- The floor of an orchard robot's crate tray.
- Datum: the deck's centre; x across, y along.
- Frame below, of 25 mm square steel tube, 1,046 × 1,486 mm outside: side tubes at x = ±510.5, end tubes at y = ±730.5, cross tubes at y = −460, −190, 80, 350 and 620.
- Side gates, shut, stand with their inner faces at x = ±523.5 and stop against the deck. End gates stand on it.
- Hinge screws, M5, go down through the side tubes' centre lines at y = ±170, ±210, ±660 and ±700; they are put in from above.
- Two M12 sensors look up through the deck at (−475, 730.5) and (475, −730.5).
- 300 kg of crates, up to 2.5 g over bumps.
- Rain and fruit juice.
- 30 a year.

The cross tubes leave clear spans of 246 mm at most, so a plain flat sheet will do. At 2.5 g, 300 kg spread over the deck is 0.0047 N/mm². A 2 mm strip that merely rests on its tubes then sees 53 MPa. There is no need for ribs or folds, and crates slide on a flat floor.

I cut it 1,047 × 1,488 mm. That is 0.5 mm past the frame on each side, so the shut side gates meet the sheet's edge and not the tubes, and 1 mm past it at the ends.

Sixteen 5.5 mm holes pass the hinge screws, whose heads bear on the deck. Two 13 mm holes clear the sensors.

At 30 a year, laser cutting gives outline and holes in one go, from mild steel that welds to the frame. Deck and frame are then powder coated together, which also covers the cut edges.

The model, in CadQuery:

```python
"""Deck."""

import cadquery as cq

BED_W = 1100
BED_L = 1500
TUBE = 25
PANEL_T = 1.5
DECK_T = 2
DECK_X, DECK_Y = BED_W / 2 - TUBE - PANEL_T, BED_L / 2 - 6
DECK_FRAME_X = DECK_X - 0.5
DECK_FRAME_Y = DECK_Y - 1
HINGES_Y, HINGE_SCREW = (-680, -190, 190, 680), 20
GATE_SENSOR_AT = (475, TUBE / 2 - DECK_FRAME_Y)
GATE_SENSOR_D = 12
CLEAR = {3: 3.4, 4: 4.5, 5: 5.5, 6: 6.6, 8: 9, 10: 11}


def corners(x, y):
    return [(-x, -y), (x, -y), (x, y), (-x, y)]


HINGE_SCREWS = [y + side * HINGE_SCREW for y in HINGES_Y for side in (-1, 1)]
DECK_RAIL_X = DECK_FRAME_X - TUBE / 2

result = (
    cq.Workplane("XY")
    .rect(2 * DECK_X, 2 * DECK_Y)
    .extrude(DECK_T)
    .edges("|Z")
    .fillet(2)
    .faces(">Z")
    .workplane(origin=(0, 0, 0))
    .pushPoints([(x, y) for x in (-DECK_RAIL_X, DECK_RAIL_X) for y in HINGE_SCREWS])
    .hole(CLEAR[5])
    .faces(">Z")
    .workplane(origin=(0, 0, 0))
    .pushPoints(corners(*GATE_SENSOR_AT)[::2])
    .hole(GATE_SENSOR_D + 1)
)
```
